The elbow of a robot hinges on two short shafts, one on each side, which are put in from outside once the upper arm hangs in place. Measured outward from the elbow's middle plane, the lower arm ends at 54 mm in a flat face with a 28 H7 bore, 21 mm deep, and an M12 thread below it; the upper arm brings a seal with a 40 mm lip at 61 to 68 mm and a 40 x 68 x 19 taper bearing at 72 to 91, whose inner ring has to be pushed inward to preload the pair, and a cap closes the hole from 108 mm on. The worse side carries about 7 kN across the shaft while the elbow swings, shims of 28 x 40 mm and about 1 mm thick may be used, and 2,400 are needed a year.

The shaft must go in from outside, find its own centre and preload a bearing, all with one screw. So it is a stepped sleeve, turned from 42CrMo4 and ground on its seats.

A 28 mm pilot enters the arm's bore with 0.02 mm to spare. The 40 mm journal carries both the seal's lip and the bearing. A 50 mm head, 9 mm thick, pushes on the inner ring. An M12 screw through the middle draws the journal's shoulder against a shim on the arm's face, so the shim's thickness sets the preload.

A taper bearing's load acts where its rollers' pressure lines meet the axis: here about 15 mm out from the bearing's inner end, so 33 mm out from that face. If the hollow pilot carried all of it, the stress would be 7,000 x 33 / 2,040 = 113 MPa, far below what this steel bears. The screw's head sinks into a 20 mm counterbore, and the shaft ends at 100 mm, clear of the cap.

The seal's lip points outward, so the journal enters against it, and a plain 0.6 mm chamfer would start at 38.8 mm and could fold the lip. So the journal has a 20 degree lead-in from 37 mm, free of burrs. It is 4.1 mm long, ends 1.9 mm short of the seal, and leaves the shoulder 4.5 mm wide on the shim. The shim's square edge would cut the lip too, so the shim is stuck to the arm's face with grease before the upper arm is hung, and doesn't come in on the pilot.

The model, in FreeCAD:

```python
"""Stub shaft."""

import math
import FreeCAD as App
import Part
from FreeCAD import Vector

LEAD = 0.6  # lead-in of every seat and spigot
CLEARANCE = {3: 3.4, 4: 4.5, 5: 5.5, 6: 6.6, 8: 9, 10: 11, 12: 13.5}
ELBOW_BEARING = (40, 68, 19)
SHIM = 1
HEAD_Y = 54
ELBOW_CUP_Y = 72
STUB_PILOT = 28
STUB_FOOT = 34
LIP_LEAD = (37, 20)  # the journal's lead-in for the seal's lip: the diameter where it starts, and its angle to the axis


def spun(corners):
    """A body of revolution about the Z axis, from corners (r, z)."""
    points = [Vector(r, 0, z) for r, z in corners]
    face = Part.Face(Part.makePolygon(points + points[:1]))
    return face.revolve(Vector(0, 0, 0), Vector(0, 0, 1), 360)


def journal(bearing):
    """The diameter of a bearing's seat on its shaft, m5."""
    return bearing[0] + (0.02 if bearing[0] > 30 else 0.012 if bearing[0] > 12 else 0.01)


STUB_HEAD = ELBOW_CUP_Y + ELBOW_BEARING[2]
STUB_SEAT = STUB_HEAD - 8
STUB_TOP = STUB_HEAD + 9
PILOT_R = (STUB_PILOT - 0.02) / 2
JOURNAL_R = journal(ELBOW_BEARING) / 2
HEAD_R = 50 / 2
BORE_R = CLEARANCE[12] / 2
COUNTERBORE_R = 20 / 2
STUB_SECTION = [
    # outside, from the foot up
    (PILOT_R - LEAD, STUB_FOOT),
    (PILOT_R, STUB_FOOT + LEAD),
    (PILOT_R, HEAD_Y + SHIM),
    (JOURNAL_R, HEAD_Y + SHIM),
    (JOURNAL_R, STUB_HEAD),
    (HEAD_R - LEAD, STUB_HEAD),
    (HEAD_R, STUB_HEAD + LEAD),
    (HEAD_R, STUB_TOP - LEAD),
    (HEAD_R - LEAD, STUB_TOP),
    # bore, from the top down
    (COUNTERBORE_R + LEAD, STUB_TOP),
    (COUNTERBORE_R, STUB_TOP - LEAD),
    (COUNTERBORE_R, STUB_SEAT),
    (BORE_R + LEAD, STUB_SEAT),
    (BORE_R, STUB_SEAT - LEAD),
    (BORE_R, STUB_FOOT + LEAD),
    (BORE_R + LEAD, STUB_FOOT),
]


def lip_lead():
    """What is turned off the journal's inner end, so that it opens the seal's lip and doesn't fold it."""
    r, z, slope = LIP_LEAD[0] / 2, HEAD_Y + SHIM, math.tan(math.radians(LIP_LEAD[1]))
    return spun([(r - slope, z - 1), (r + 3, z - 1), (r + 3, z + 3 / slope)])


def make_stub_shaft():
    return spun(STUB_SECTION).cut(lip_lead())


result = make_stub_shaft()
Part.show(result)
```
